- It fills the lower half of a drone's removable left wing panel, carries the skin and places the spar parts while the panel is glued.
- Datum: the wing root's leading edge; x aft, y out to the left from the centreline, z up from the chord plane.
- Skin: 0.8 mm, below; chord 232 mm at y 408 and 140 mm at y 1100, 13 per cent thick with 2 per cent camber; its leading edge is at x -4 and x -15 there.
- End tongues: up to y 421 and from y 1090.
- Tubes and pin, all centred at z 3.5: 20 mm at x 56 as far as y 606; 10 mm at x 56 from there to the tip; 8 mm at x 150 as far as y 434.
- Servo housing: aft of x 47, y 712 to 772. Outboard of it a web ahead of the aileron closes the wing, its front near x 119 at y 773 and x 82 at y 1089.
- Airspeed probe: a 5.7 mm mast comes up at x 107, y 620.
- Load: 0.9 kPa on the skin. 150 a year.

Besides holding the skin, this block is the assembly jig for the panel: laid in its skin, it shows every tube where to go. Rigid foam routed from sheet is light and accurate enough for that.

The grooves follow the tubes. At x 56 a bed for the 20 mm tube runs to y 611, 5 mm past its end, and continues as one for the 10 mm tube. A short groove at x 150 takes the pin. The 20 mm tube's bed and the pin's groove end in a 4 mm radius, as a ball cutter leaves them; the 10 mm tube's bed runs out at the core's end. At least 2.5 mm of foam remains below the largest.

A notch from x 46.5 aft, y 711.7 to 773, clears the servo housing. The strip ahead of it keeps the core in one piece. Outboard, the rear edge follows the web with 0.15 mm for glue.

A 6 mm hole passes the probe's mast, and the foam round it gives the glue more depth than the skin alone.

The part in FreeCAD (millimetres):

```python
"""Left outer bottom core. Here y runs to the right from the centreline, so the part lies at negative y."""

import math
import FreeCAD as App
import Part
from FreeCAD import Vector

FORMED_SEAM = 0.08
BOND = 0.15
GAP = 0.3
WING_FOIL = (0.13, 0.02, 0.95)  # thickness, camber, half the trailing edge
ROOT_Y, BREAK_Y, TIP_Y = 90, 408, 1100
WING_ROWS = [(ROOT_Y, 0, 250, 0), (BREAK_Y, -4, 232, 0), (TIP_Y, -15, 140, 0)]
SKIN, SPIGOT, ROOT_FLANGE = 0.8, 10, 3
CORE = SKIN + BOND
PITOT_AT = (107, -620)
PITOT_HOLE = 6
SPAR_X, SPAR_Z, REAR_SPAR_X = 56, 3.5, 150
JOINER_D, OUTER_SPAR_D = 20, 10
JOINER_Y = (248, 606)
WING_PIN_Y = (384, 434)
WING_PIN_D = 8
RIB_T, CORE_END, CORE_LAND, GROOVE_R = 3, 0.85, 1, 4
AILERON_Y, AILERON_X = (724, 1099), (136, 90)
SERVO_RIB_Y = (712, 722)


def foil_height(chord, foil, s, side):
    thick, camber, edge = foil
    half = 5 * thick * chord * (0.2969 * math.sqrt(s) - 0.126 * s - 0.3516 * s ** 2 + 0.2843 * s ** 3 - 0.1036 * s ** 4) + edge * s
    return 4 * camber * chord * s * (1 - s) + side * half


def foil_points(row, foil, side, inset=0, start=0, end=1):
    """One side of a four-digit aerofoil, from nose to tail, between two shares of its chord."""
    y, lead, chord, rise = row
    steps, points = 14, []
    for k in range(steps + 1):
        s = (math.sqrt(start) + (math.sqrt(end) - math.sqrt(start)) * k / steps) ** 2
        z = foil_height(chord, foil, s, side)
        slope = math.atan2(side * (foil_height(chord, foil, s + 1e-6, side) - z), 1e-6 * chord) if s else math.pi / 2
        points.append(Vector(lead + s * chord + inset * math.sin(slope) * (k < steps), y, rise + z - side * inset * math.cos(slope)))
    return points


def row_at(rows, y):
    a, b = next((pair for pair in zip(rows, rows[1:]) if y <= pair[1][0]), rows[-2:])
    return tuple(p + (q - p) * (y - a[0]) / (b[0] - a[0]) for p, q in zip(a, b))


def wing_rows(*ys):
    return [row_at(WING_ROWS, y) for y in ys]


def hinge_station(row, foil, x):
    """y, hinge x, nose radius."""
    y, lead, chord, _ = row
    s = (x - lead) / chord
    return y, x, (foil_height(chord, foil, s, 1) - foil_height(chord, foil, s, -1)) / 2 - 0.1


AILERON_ENDS = [hinge_station(row, WING_FOIL, x) for row, x in zip(wing_rows(*AILERON_Y), AILERON_X)]


def web_front(y):
    """x of the aileron web's front face."""
    station = row_at(AILERON_ENDS, y)
    return station[1] - station[2] - 1.2 - RIB_T


CORE_Y = (BREAK_Y + ROOT_FLANGE + SPIGOT + 1, TIP_Y - SPIGOT - 0.5)
CORE_GROOVES = [  # x, diameter, and the y where it ends
    (SPAR_X, JOINER_D, JOINER_Y[1] + GROOVE_R + 1),
    (SPAR_X, OUTER_SPAR_D, TIP_Y),
    (REAR_SPAR_X, WING_PIN_D, WING_PIN_Y[1] + GROOVE_R + 1),
]
SERVO_NOTCH = (SPAR_X - 9.5, SERVO_RIB_Y[0] - GAP, 773)  # the outer cores clear the servo rib aft of x, from y to y


def core_start(row):
    """The share of the chord where a core has the thickness of its blunt nose."""
    shares = (k / 10000 for k in range(1, 500))
    return next(s for s in shares if -foil_points(row, WING_FOIL, -1, CORE, s)[0].z > CORE_LAND + FORMED_SEAM)


def core_section(y):
    row = row_at(WING_ROWS, y)
    points = foil_points(row, WING_FOIL, -1, CORE, core_start(row), CORE_END)
    curve = Part.BSplineCurve()
    curve.interpolate(Points=points, Parameters=[float(k) for k in range(len(points))])
    nose, tail = points[0], points[-1]
    seam = Part.makePolygon([tail, Vector(tail.x, y, -FORMED_SEAM), Vector(nose.x, y, -FORMED_SEAM), nose])
    return Part.Wire([curve.toShape()] + seam.Edges)


def servo_notch():
    """The room for the servo rib and the aileron web, with round front corners."""
    x, n0, n1 = SERVO_NOTCH
    outline = [(300, n0), (x, n0), (x, n1), (web_front(n1) - BOND, n1), (web_front(TIP_Y) - BOND, TIP_Y), (300, TIP_Y)]
    points = [Vector(px, py, -30) for px, py in outline]
    notch = Part.Face(Part.makePolygon(points + points[:1])).extrude(Vector(0, 0, 60))
    corners = [e for e in notch.Edges if e.BoundBox.ZLength > 59 and abs(e.CenterOfMass.x - x) < 1e-3]
    return notch.makeFillet(GROOVE_R, corners)


def core_groove(x, d, y_end):
    """A tube's bed, as a ball cutter leaves it."""
    groove = Part.makeCylinder(d / 2 + BOND, y_end, Vector(x, 0, SPAR_Z), Vector(0, 1, 0))
    return groove.makeFillet(GROOVE_R, [e for e in groove.Edges if e.BoundBox.YMin > y_end - 1])


def foam_core():
    """Rigid PMI foam that fills the lower half of the right outer panel. It carries skins and seams, and beds the spars."""
    core = Part.makeLoft([core_section(y) for y in CORE_Y], True, True)
    core = core.cut(servo_notch())
    for groove in CORE_GROOVES:
        core = core.cut(core_groove(*groove))
    return core


core = foam_core().mirror(Vector(0, 0, 0), Vector(0, 1, 0))
core = core.cut(Part.makeCylinder(PITOT_HOLE / 2, 31, Vector(*PITOT_AT, -30)))

result = core
Part.show(result)
```
